Two 50 mm square posts with 2 mm walls hang from 50 mm square beams and hold back goods while a fork is pulled out from under them. The push on each post is up to 589 N, along the beam, as low as 640 mm under it, and comes with every pick for 12 million picks. Stiffen the corner in front of and behind each post; ahead of the post the beam goes on for only 25 mm. That makes four pieces in a gripper and 1,200 a year.

The fork's cylinder pushes its rod out as the fork leaves the goods, so its whole 50 mm bore counts: 1,178 N at 6 bar, half of it on each post. The worst place is the weld at the top of the post: 589 N × 640 mm = 377 N m, or 66 MPa in a 50 × 50 × 2 tube and still 38 MPa in one with 4 mm walls, too much to leave on a plain weld for millions of picks. A gusset on each side widens the joint from 50 to 100 mm along the beam.

The beam's short end allows 25 mm of width, so I use all of it and make the same piece serve behind the post. It reaches 90 mm down, where the moment has dropped to 324 N m. That would still leave 56 MPa in a post with 2 mm walls, and the end of a welded gusset this long stands only about 46 MPa for 12 million picks. With the posts as drawn the stress is a fifth too high, so I ask the post's designer for 4 mm walls in the same 50 mm tube, and the posts must get them before this gusset is made. Such walls would bring it down to about 33 MPa and add 1.7 kg to each post. The weld's life is still to be tested. At its lower end the gusset is only 8 mm wide, so the post doesn't meet a sudden step in stiffness.

It is 6 mm S235, laser-cut. The blunt ends, 8 and 10 mm, leave an edge that a weld can run round without burning it away.

The part in FreeCAD (millimetres):

```python
"""Post gusset."""

import FreeCAD as App
import Part
from FreeCAD import Vector


def polygon(points):
    corners = [Vector(x, y, 0) for x, y in points]
    return Part.Face(Part.makePolygon(corners + corners[:1]))


def make_plate(outline, thickness):
    """A cut plate on z = 0."""
    return outline.extrude(Vector(0, 0, thickness))


result = make_plate(polygon([(0, 0), (0, -90), (8, -90), (25, -10), (25, 0)]), 6)
Part.show(result)
```
